I'd like you to take the adjusting spindle of a water pressure reducing valve. A knob turns it, and it drives a nut that compresses a spring. Datum: the underside of a 10.5 x 20 mm thrust washer fixed below the housing's roof.

Above the datum, the spindle passes a 10.2 mm hole. The knob has a square socket from 6 to 20 mm, 7.3 mm wide at its mouth and drafted to 7.06 mm at its end. An M4 x 12 screw, its head seated at 23.1 mm, pulls knob and spindle together.

Below it, the spring nut (12 mm high, M10 x 1.5 left-hand) starts at −2 mm and needs 15 mm of travel between firm stops. The lower stop is an M6 washer, 12 mm across and 1.6 mm thick, under a 7 mm lock nut. A valve stem rises to −45 mm.

The spring pushes up with 700 N, and turning takes 1 N·m. Dry, greased, 100,000 a year.

The spring's thrust goes into a collar, 16 mm across and 2 mm thick. On the washer it bears over 114 mm²: 700 / 114 = 6 MPa, low enough for a greased plain bearing. Its underside is also the nut's upper stop.

The M10 thread ends 27 mm below the collar, which is the nut's height plus its travel. There the spindle steps down to M6 for the stop washer and lock nut, so the nut can be run on from below first. The tip ends at −39 mm, clear of the stem.

Above the collar the shaft is 10 mm. A 7 mm square measures 9.9 mm over its corners, so it is milled from that shaft with full corners and still passes the housing's hole. The M4 hole is 10.5 mm deep.

Free-cutting brass C360 is turned from bar, and runs well against a steel nut.

The model, in CadQuery:

```python
"""Spindle: z = 0 under its collar, 2 mm below the thrust washer's underside.

ROOF, KNOB_BASE, SPINDLE_TOP, NUT_TOP and STOP_TOP are heights above the valve's pipe axis.
"""

import cadquery as cq

M10 = (10, 1.5)  # spindle, left-handed
M6 = (6, 1)
M4 = (4, 0.7)
RELIEF = 2.4
ROOF = 85
KNOB_BASE = 89.6
TURNS = 10
THRUST_T, COLLAR_T, SPINDLE_TOP, FLATS = 1.5, 2, 102.5, 7
NUT_TOP = ROOF - THRUST_T - COLLAR_T
NUT_H = 12
TRAVEL = TURNS * M10[1]
STOP_TOP, STOP_T, LOCK_NUT_H = NUT_TOP - NUT_H - TRAVEL, 1.6, 7

SPINDLE_L, STOP_Z = SPINDLE_TOP - NUT_TOP, STOP_TOP - NUT_TOP
SPINDLE_END = STOP_Z - STOP_T - LOCK_NUT_H - 1.4
SPINDLE_HEAD = [(4.5, SPINDLE_L), (M10[0] / 2, SPINDLE_L - 0.5), (M10[0] / 2, COLLAR_T), (8, COLLAR_T), (8, 0)]
SPINDLE_SCREW = [(3.9, 0), (3.9, -RELIEF), (M10[0] / 2, -RELIEF), (M10[0] / 2, STOP_Z + 0.8), (4.2, STOP_Z),
                 (2.3, STOP_Z), (2.3, STOP_Z - 1.5), (M6[0] / 2, STOP_Z - 1.5), (M6[0] / 2, SPINDLE_END + 0.7), (2.3, SPINDLE_END)]
FLATS_Z = KNOB_BASE - NUT_TOP - 0.5
SCREW_HOLE = 10.5

# the square for the knob
flats = (
    cq.Workplane("XY", origin=(0, 0, FLATS_Z))
    .rect(2 * FLATS, 2 * FLATS)
    .rect(FLATS, FLATS)
    .extrude(SPINDLE_L)
)

result = (
    cq.Workplane("XZ")
    .polyline([(0, SPINDLE_L), *SPINDLE_HEAD, *SPINDLE_SCREW, (0, SPINDLE_END)])
    .close()
    .revolve(360, (0, 0, 0), (0, 1, 0))
    .cut(flats)
    .faces(">Z")
    .workplane(origin=(0, 0, SPINDLE_L))
    .hole(M4[0], SCREW_HOLE)
)
```
